Under a carton conveyor, a drive chain climbs from a gear motor on a shelf to the belt's roller, and the end of its enclosure next to the motor sprocket must be shut and must carry a removable casing. Positions are along the belt from the roller's axis, across from the belt's middle, and up from the shelf. The chain reaches back to −203 mm; the belt's edge is at 195 mm across and its return run 368 mm up; the shelf's upturned wall is at 263 mm, with a 3 mm sheet bend at its foot; a nut strip inside the bed stands at 258 mm, and the bed's underside is 427 mm up. The casing's sheet lies against the 194 mm plane, with M5 screws at −202 mm, 230 and 310 mm up. The room is dry; 300 a year.

One piece of 2 mm stainless sheet with a single bend closes the end and gives the casing something to screw to. The main wall stands across the conveyor at −217 mm, 13 mm behind the chain, and reaches to the shelf's wall. A 29 mm flange turns along the conveyor behind the casing's sheet.

The wall stops 340 mm up, 28 mm under the returning belt. Only a tongue goes on, from 200 to 255 mm across. It passes 5 mm beside the belt and 3 mm beside the nut strip, and ends 2 mm below the bed.

Two 7.1 mm holes in the flange centre M5 weld nuts, so the casing's screws go in from outside. A notch at the lower corner clears the shelf's bend, and the baffle is welded to the shelf.

CAD program (CadQuery, mm):

```python
"""Baffle."""

import cadquery as cq

WELD_COLLAR = {5: 7, 6: 8}
WELD_HOLE = {d: collar + 0.1 for d, collar in WELD_COLLAR.items()}  # the middle of H13
SHEET_T = 2
ROLLER_D = 60
CASE_HALF = 270
CASE_SIDE_T = 4
CASE_Z = 658
CASE_INSIDE = CASE_HALF - CASE_SIDE_T
CASE_BED_T = 3
TROUGH_Z = 255
TROUGH_T = 3
SHELF_Z = TROUGH_Z + TROUGH_T
BAFFLE_PATH, BAFFLE_H = [(-217, CASE_INSIDE - TROUGH_T), (-217, 195), (-189, 195)], 340
BAFFLE_TONGUE = (200, 255)  # rises under the bed, between carton belt and nut strip
CASING_SCREWS = [(230, -202), (310, -202)]

CASE_BED_Z = CASE_Z + ROLLER_D / 2


def make_baffle():
    """x runs up from the shelf, y along the conveyor."""
    (end, wall), (_, side), (lip, _) = BAFFLE_PATH
    half = SHEET_T / 2

    # Bent sheet: every bend has an inner radius of one thickness
    baffle = (
        cq.Workplane("YZ")
        .moveTo(end - half, wall)
        .lineTo(end - half, side - half + 2 * SHEET_T)
        .tangentArcPoint((2 * SHEET_T, -2 * SHEET_T))
        .lineTo(lip, side - half)
        .lineTo(lip, side + half)
        .lineTo(end + half + SHEET_T, side + half)
        .tangentArcPoint((-SHEET_T, SHEET_T))
        .lineTo(end + half, wall)
        .close()
        .extrude(BAFFLE_H)
    )

    z0, z1 = BAFFLE_TONGUE
    top = CASE_BED_Z - CASE_BED_T - 2 - SHELF_Z
    tongue = (
        cq.Workplane("XY")
        .box(top - BAFFLE_H, SHEET_T, z1 - z0, centered=False)
        .translate((BAFFLE_H, end - half, z0))
    )
    notch = (
        cq.Workplane("XY")
        .box(TROUGH_T, 2 * SHEET_T, TROUGH_T, centered=False)
        .translate((0, end - SHEET_T, wall - TROUGH_T))
    )
    holes = (
        cq.Workplane("XY", origin=(0, 0, side - SHEET_T))
        .pushPoints(CASING_SCREWS)
        .circle(WELD_HOLE[5] / 2)
        .extrude(2 * SHEET_T)
    )
    return baffle.union(tongue).cut(notch).cut(holes)


result = make_baffle()
```
